- Lines the hollow middle of a welding positioner's reducer, so that hoses and cables pass through while the grease stays in. It turns with the output.
- Clear passage: at least 50 mm.
- Datum: floor of a recess in the output flange, 100 mm in diameter and 18 mm deep, with a 68 mm bore behind it. A flat cradle plate covers the recess.
- From 27 to 64 mm two discs with a 70 mm bore circle round the tube, their centres 2 mm off its axis. The tube must not touch them.
- From 89 to 144 mm a gear sleeve with a 67 mm bore spins round the tube at up to 415 rpm. They must not touch.
- From 146 to 156 mm a rotary seal for a 65 mm shaft runs on it. The seal is pushed on from the rear, after the tube is in.
- Load: only the seal's drag and the hoses.
- 200 a year.

The seal's 65 mm and the sleeve's 67 mm leave little choice outside, so the wall decides the passage. A bore of 61 mm leaves a wall of 2 mm under the seal and 2.2 mm along the body, which is enough for a tube that carries almost nothing. The 65.4 mm body clears the sleeve by 0.8 mm all round, but the discs by only 0.3 mm where they come nearest, so it is turned to 65.4 mm or just under, never over.

At the front, a 92 mm flange, 4 mm thick, lies in the recess with four M5 screws. Their heads end 9 mm below the cradle's face. A 12 mm long pilot in the 68 mm bore centres the tube and carries an O-ring.

The tube is turned from C45, because that can be induction-hardened where the seal runs. The land is then ground to Ra 0.4. The rear end tapers by only 1.2 mm in diameter, where a 65 mm shaft should have about 4 mm, and the wall has no room for that. The seal's lip could catch on the edge, so the seal is pushed on over a smooth cone that sits in the tube's bore and widens from 60 mm to the end's 63.8 mm.

The model, in FreeCAD:

```python
"""Centre tube."""

import math
import FreeCAD as App
import Part
from FreeCAD import Vector

CLEARANCE = {5: 5.5, 6: 6.6, 8: 9, 10: 11, 12: 14, 20: 22}
PILOT_PLAY = 0.06  # off the spigot of each register


def polar(r, angle):
    return r * math.cos(math.radians(angle)), r * math.sin(math.radians(angle))


def circle_of(r, angles):
    return [polar(r, a) for a in angles]


CARRIER_BORE = 68
RECESS_Z = 0
TUBE_BORE, TUBE_D, TUBE_END = 61, 65, 169
TUBE_BODY_D, TUBE_FLANGE_D, TUBE_FLANGE_T, TUBE_PILOT = 65.4, 92, 4, 12
TUBE_SCREWS = circle_of(40, range(45, 360, 90))
TUBE_GROOVE_Z = RECESS_Z + 5
TUBE_GROOVE_WIDTH = 2
TUBE_GROOVE_D = 65.6
BOSS_Z = 156
REAR_SEAL = (65, 100, 10)
REAR_SEAL_Z = BOSS_Z - REAR_SEAL[2]


def chamfered(points):
    """A turned outline from (diameter, z) or (diameter, z, chamfer), as (radius, z)."""
    out = []
    for i, (d, z, *size) in enumerate(points):
        if not size:
            out.append((d / 2, z))
            continue
        for d2, z2, *_ in (points[i - 1], points[(i + 1) % len(points)]):
            share = size[0] / math.hypot((d2 - d) / 2, z2 - z)
            out.append(((d + (d2 - d) * share) / 2, z + (z2 - z) * share))
    return out


def section(points):
    corners = [Vector(r, 0, z) for r, z in chamfered(points)]
    return Part.Face(Part.makePolygon(corners + corners[:1]))


def turned(points):
    return section(points).revolve(Vector(0, 0, 0), Vector(0, 0, 1), 360)


def drill(shape, points, d, start, end):
    return shape.cut([Part.makeCylinder(d / 2, end - start, Vector(x, y, start)) for x, y in points])


def groove(bottom, top, z, width):
    return [(bottom, z), (top + 1, z), (top + 1, z + width), (bottom, z + width)]


TUBE_FRONT, TUBE_LAND = RECESS_Z - TUBE_FLANGE_T, REAR_SEAL_Z - 4
TUBE_OUTSIDE = [(TUBE_FLANGE_D, TUBE_FRONT, 0.5), (TUBE_FLANGE_D, RECESS_Z), (CARRIER_BORE - PILOT_PLAY, RECESS_Z), (CARRIER_BORE - PILOT_PLAY, RECESS_Z + TUBE_PILOT),
                (TUBE_BODY_D, RECESS_Z + TUBE_PILOT + 3), (TUBE_BODY_D, TUBE_LAND - 1), (TUBE_D, TUBE_LAND), (TUBE_D, TUBE_END - 2), (TUBE_D - 1.2, TUBE_END)]
TUBE_INSIDE = [(TUBE_BORE, TUBE_FRONT, 1), (TUBE_BORE, TUBE_END, 0.4)]

tube = turned(TUBE_OUTSIDE + TUBE_INSIDE[::-1])
tube = tube.cut(turned(groove(TUBE_GROOVE_D, CARRIER_BORE, TUBE_GROOVE_Z, TUBE_GROOVE_WIDTH)))
tube = drill(tube, TUBE_SCREWS, CLEARANCE[5], TUBE_FRONT, RECESS_Z)

result = tube
Part.show(result)
```
